Design the front cover of a humanoid's left thigh. Visitors touch it and it takes the knocks when the robot stumbles.

Coordinates start where the hip's roll and yaw axes cross: x outward, y back, z up, in mm. The thigh's frame offers M3 threads in its inner face (x −41) at y −12, z −95, and in its outer face (x 21) at y −12, z −255. The rear cover meets yours at y 9, where the thigh runs from x −57 to 58 at the drive's height.

The knee drive, 116 across, sticks out sideways to x 67, centred at y 12, z −132. A separate cap 140 across hides it; one of the cap's 9.6 mm posts passes your cover at y −1, z −201, and a lead passes beside it at y 12.

The shin, x −47.5 to 41, folds back by 125° about the knee at y 0, z −320. Hip parts turn above z −60. We build 100 a year.

A double-curved shell with openings on three sides would need a complicated mould, and 100 a year don't repay one. So it is sintered from PA12 powder and painted, with a 2 mm wall and no draft.

Two posts, 9.6 mm across, grow from the wall to the frame's two faces. Each is counterbored for an M3 × 8 screw and leaves 3 mm under the head, so 5 mm of thread engages. The edge stops 0.15 mm short of the seam, which makes half of a 0.3 mm gap.

The outer side has its share of a 119 mm hole round the drive; the cap overlaps it by about 10 mm. A notch below that hole lets the cap's post through with 0.7 mm to spare and runs into the lead's slot, of which the seam edge forms part. The bottom is open between x −48 and 42 so that the shin can fold in. The top edge slopes from z −61 down to −80 at the front.

If only the bottom opening cut the flanks, which curve inward there, their lower edges would thin from 2 mm to nothing over about 4 mm: a sharp edge of some 30° that visitors can touch and a knock chips. So behind y −25 both flanks end level at z −303, where the wall is still whole, and sanding before the paint rounds the edge by 0.5 mm.

A plain 11 mm hole for the cap's post would reach y 4.5 and leave a web of only 1 mm before the lead's slot, which starts at y 5.5: too thin for knocks. Run on into the slot alone, it would leave a tongue some 4 mm wide below the drive's hole, so the notch takes that away too. The rear cover's designer is asked for flanks that end at z −303 as well, and for the same notch round the cap's other post.

The part in CadQuery (millimetres):

```python
"""Left thigh front."""

import math
import cadquery as cq

KNEE_IN = 10
KNEE_DRIVE = (12, -132)  # y, z from the hip roll axis
CLEAR = 3.4  # ISO 273 medium
COUNTERBORE = 6.2
DRIVE_OUTSIDE = 116
SHIN_HALF = 18
CHEEK_THICK = 12
KNEE_FACE = -1
INNER_PLATE = -KNEE_IN - SHIN_HALF - 1  # faces toward the shin
OUTER_PLATE = -KNEE_IN + SHIN_HALF + 1
GRIP = 3
THIGH_POSTS = [(-1, (INNER_PLATE - CHEEK_THICK, -12, -95)), (1, (OUTER_PLATE + CHEEK_THICK, -12, -255))]  # way along x, foot
WALL = 2
SEAM = 0.3


def outline(*corners):
    """A flat sketch through (y, z) corners; a third number rounds that corner."""
    points = [c[:2] for c in corners]
    sketch = cq.Sketch().polygon(points + points[:1])
    for u, v, *radius in corners:
        if radius:
            sketch = sketch.reset().vertices(cq.selectors.NearestToPointSelector((u, v, 0))).fillet(radius[0])
    return sketch.reset()


def slab(sketch, start, end):
    """Extrudes a side profile along x."""
    return cq.Workplane("YZ", origin=(start, 0, 0)).placeSketch(sketch).extrude(end - start)


def rod(diameter, point, x0, x1):
    """A cylinder along x, from x0 to x1 as seen from the point."""
    x, y, z = point
    return cq.Workplane("YZ", origin=(x + x0, y, z)).circle(diameter / 2).extrude(x1 - x0)


def section(height, x0, x1, y0, y1, n):
    x, y, half, edges = (x0 + x1) / 2, (y0 + y1) / 2, (x1 - x0) / 2, []
    for deep in (y1 - y, y0 - y):
        turns = [k * math.pi / 400 for k in range(401)]
        rise = [abs(math.sin(t)) ** (2 / n) if 0 < k < 400 else 0 for k, t in enumerate(turns)]
        fine = [cq.Vector(x + half * math.copysign(abs(math.cos(t)) ** (2 / n), math.cos(t)), y + deep * r, height)
                for t, r in zip(turns, rise)]
        run = [0]
        for a, b in zip(fine, fine[1:]):
            run.append(run[-1] + (b - a).Length)
        points = [fine[0]]
        for k in range(1, 12):
            s = run[-1] * k / 12
            i = max(j for j, r in enumerate(run) if r <= s)
            points.append(fine[i] + (fine[i + 1] - fine[i]) * ((s - run[i]) / (run[i + 1] - run[i])))
        points.append(fine[-1])
        ways = [cq.Vector(0, math.copysign(run[-1] / 12, way * deep), 0) for way in (1, -1)]
        edges.append(cq.Edge.makeSpline(points, tangents=ways, parameters=list(range(13)), scale=False))
    return cq.Wire.assembleEdges(edges)


def even(rows):
    """Rows at even steps, on curves that pass through the given ones and never overshoot them."""
    pairs = list(zip(rows, rows[1:]))
    steps = [math.hypot(b[0] - a[0], max(abs(v - u) for u, v in zip(a[1:5], b[1:5]))) for a, b in pairs]
    rates = [[(v - u) / h for u, v in zip(a, b)] for (a, b), h in zip(pairs, steps)]
    slopes = [rates[0], *([2 * p * q / (p + q) if p * q > 0 else 0 for p, q in zip(a, b)] for a, b in zip(rates, rates[1:])), rates[-1]]
    out, count = [], min(max(round(sum(steps) / 13), 14), 44)
    for i in range(count):
        s, k = i * sum(steps) / (count - 1), 0
        while k < len(steps) - 1 and s > steps[k]:
            s, k = s - steps[k], k + 1
        t, h = s / steps[k], steps[k]
        out.append([(1 + 2 * t) * (1 - t) ** 2 * a + t * (1 - t) ** 2 * h * p + t * t * (3 - 2 * t) * b + t * t * (t - 1) * h * q
                    for a, b, p, q in zip(rows[k], rows[k + 1], slopes[k], slopes[k + 1])])
    return out


def skin(rows, inset=0.0):
    """The smooth body through the rows, or the one that lies inset inside it."""
    rows = even(rows)
    near = [(rows[max(k - 1, 0)], rows[min(k + 1, len(rows) - 1)]) for k in range(len(rows))]

    def shift(a, b, i):
        return inset * min(math.hypot(1, (b[i] - a[i]) / (b[0] - a[0])), 5) * (1 if i % 2 else -1)

    rows = [(r[0], *(r[i] + shift(a, b, i) for i in range(1, 5)), r[5]) for r, (a, b) in zip(rows, near)]
    return cq.Workplane(obj=cq.Solid.makeLoft([section(*r) for r in rows]))


def ahead_of(*corners, inset=0):
    """What lies in front of a side profile of (y, z) corners: cutting it away leaves a flat facet."""
    line = [(y + inset, z, *r) for y, z, *r in corners]
    return slab(outline(*line, (-200, line[-1][1]), (-200, line[0][1])), -200, 200)


THIGH_ROWS = [(-324, -34, 24, -38, 30, 3), (-314, -49, 39, -47, 38, 3.3), (-292, -55, 49, -59, 48, 3.6), (-262, -57, 53, -66, 58, 3.8),
              (-205, -57, 57, -70, 70, 3.9), (-132, -57, 58, -68, 79, 3.9), (-108, -57, 58, -66, 78, 3.9), (-58, -52, 54, -56, 66, 3.6)]
THIGH_FACET = [(-67, -330), (-67, -170, 300), (-63.5, -112), (-54, -57)]
THIGH_SEAM = 9


def thigh_skin(inset=0.0):
    return skin(THIGH_ROWS, inset).cut(ahead_of(*THIGH_FACET, inset=inset))


def thigh_shell():
    # the room inside leaves a counterbored post at each screw
    room = thigh_skin(WALL)
    for way, foot in THIGH_POSTS:
        room = room.cut(rod(9.6, foot, 0, way * 90))
    shell = thigh_skin().cut(room)
    for way, foot in THIGH_POSTS:
        shell = shell.cut(rod(CLEAR, foot, -way * 0.5, way * (GRIP + 0.5)))
        shell = shell.cut(rod(COUNTERBORE, foot, way * GRIP, way * (GRIP + 90)))

    shell = shell.cut(slab(outline((-80, -82), (-50, -80, 40), (-5, -61, 40), (90, -61), (90, 0), (-80, 0)), -99, 99))
    shell = shell.cut(slab(outline((-25, -330), (-25, -303, 4), (90, -303), (90, -330)), -99, 99))  # the flanks end where their wall is whole; sanding rounds the edge by 0.5
    shell = shell.cut(slab(outline((-24, -330), (-24, -306, 8), (8, -280), (44, -208, 12), (90, -198), (90, -330)), -48, 42))  # the shin folds in here
    shell = shell.cut(rod(DRIVE_OUTSIDE + 3, (KNEE_FACE, *KNEE_DRIVE), 20, 99))

    # notch for the cap's posts, open to the drive's hole
    notch = (
        cq.Workplane("YZ", origin=(30, KNEE_DRIVE[0], (-206.5 - 180) / 2))
        .rect(37, 26.5)
        .extrude(69)
        .edges("|X")
        .fillet(5.5)
    )
    # slot for the lead, beside the cap's post
    slot = cq.Workplane("YZ", origin=(30, KNEE_DRIVE[0], -201)).slot2D(34, 13, 90).extrude(69)
    return shell.cut(notch).cut(slot)


def make_thigh_front():
    front = (
        cq.Workplane("XY")
        .box(600, 300 + THIGH_SEAM - SEAM / 2, 1000, centered=(True, False, True))
        .translate((0, -300, 0))
    )
    return thigh_shell().intersect(front)


result = make_thigh_front()
```
